The saddle of a printing machine is a welded mild steel frame that two lead screws raise by 100 mm. At each end of its cross beam a block must join the beam to the screw's nut.

Datum: screw axis, at the top of the nut's flange; x outwards, in mm.
- Nut: bronze, 30 diameter, 40 long above a 44 square flange, with two M5 screws coming up at (15, 15) and (-15, -15). The screw is Tr20x4.
- Beam: its end face is at x -23, from 15 to 53 high.
- The block runs inside a column, whose inner faces are at x 26.65 and y ±31.75.
- Lock: a loose shoe, 11.1 thick, 19.05 high and 38 long, is drawn outwards against the column, 75 up. It needs 1.5 of float.
- Grease must reach the screw above the nut, from the inner side.
- Load: half of 1.8 kN, 0.9 kN downwards.
- Volume: 400 a year.

The block sits on the nut's flange, so the 0.9 kN goes through as plain pressure and the two M5 screws only keep the nut in place.

I saw it from S235 bar of 47.6 x 50.8 mm, 102 mm high, which welds well to the beam's end. In the column it has 2 mm at the outer wall and 6.35 mm at each side.

From below, a bore of 30.05 mm, 41 mm deep, takes the nut. Above that the hole is 22 mm, so the screw runs 1 mm clear all round. The lock's groove is milled across the outer face, 19.25 mm high: 0.1 mm of play above and below the shoe, and 1.5 mm behind it. About 3 mm of wall remains between groove and screw hole. An M6 hole for a grease nipple enters 90 mm up, above both nut and beam.

Welding pulls the saddle out of true, so the block is faced and bored afterwards. That brings both nuts into line with their screws.

The model, in OpenSCAD:

```openscad
// Nut block.

$fn = 96;

EPS = 0.01;
SIDES = [-1, 1];
INCH = 25.4;
PLATE_6 = 6.35;
TUBE = 2 * INCH;
PITCH_M5 = 0.8;
PLAY = 0.1;
SCREW_X = 298;
LEAD_D = 20;
COLUMN_OUT = 33;
COLUMN_IN = COLUMN_OUT - PLATE_6;
SADDLE_W = 550;
SADDLE_Z = 972;
NUT_BLOCK_H = 102;
LEAD_NUT_D = 30;
LEAD_NUT_L = 40;
LOCK_Z = 1047;
NIPPLE_Z = 1062;
NUT_BLOCK_W = 1.875 * INCH;
SHOE_T = 7 * INCH / 16;
SHOE_H = 0.75 * INCH;
SHOE_FLOAT = 1.5;
LEAD_NUT_HOLES = [for (s = SIDES) [s * 15, s * 15, 0]];

function across(width, middle = 0) = [middle - width / 2, middle + width / 2];

function core_size(d, pitch) = round((d - pitch + 0.01) * 10) / 10;

module block(xs, ys, zs) {
    translate([xs[0], ys[0], zs[0]])
        cube([xs[1] - xs[0], ys[1] - ys[0], zs[1] - zs[0]]);
}

// A hole up from the origin, begun a little below it.
module drill(d, depth) {
    translate([0, 0, -EPS])
        cylinder(d = d, h = depth + EPS);
}

// A blind thread, over a core hole that is three pitches deeper.
module tap(d, depth, pitch) {
    drill(core_size(d, pitch), depth + 3 * pitch);
    drill(d, depth);
}

// It runs 2 clear of the column; the lock shoe floats in its groove.
module nut_block() {
    inner = SADDLE_W / 2 - SCREW_X;
    difference() {
        block([inner, inner + NUT_BLOCK_W], across(TUBE), [0, NUT_BLOCK_H]);
        block([COLUMN_IN - SHOE_T - SHOE_FLOAT, COLUMN_IN],
              across(TUBE + 2 * EPS),
              across(SHOE_H + 2 * PLAY, LOCK_Z - SADDLE_Z));
        drill(LEAD_D + 2, NUT_BLOCK_H + EPS);
        drill(LEAD_NUT_D + PLAY / 2, LEAD_NUT_L + 1);
        for (p = LEAD_NUT_HOLES)
            translate(p)
                tap(5, 14, PITCH_M5);
        translate([0, 0, NIPPLE_Z - SADDLE_Z])
            rotate([0, -90, 0])
                drill(6, TUBE);
    }
}

nut_block();
```
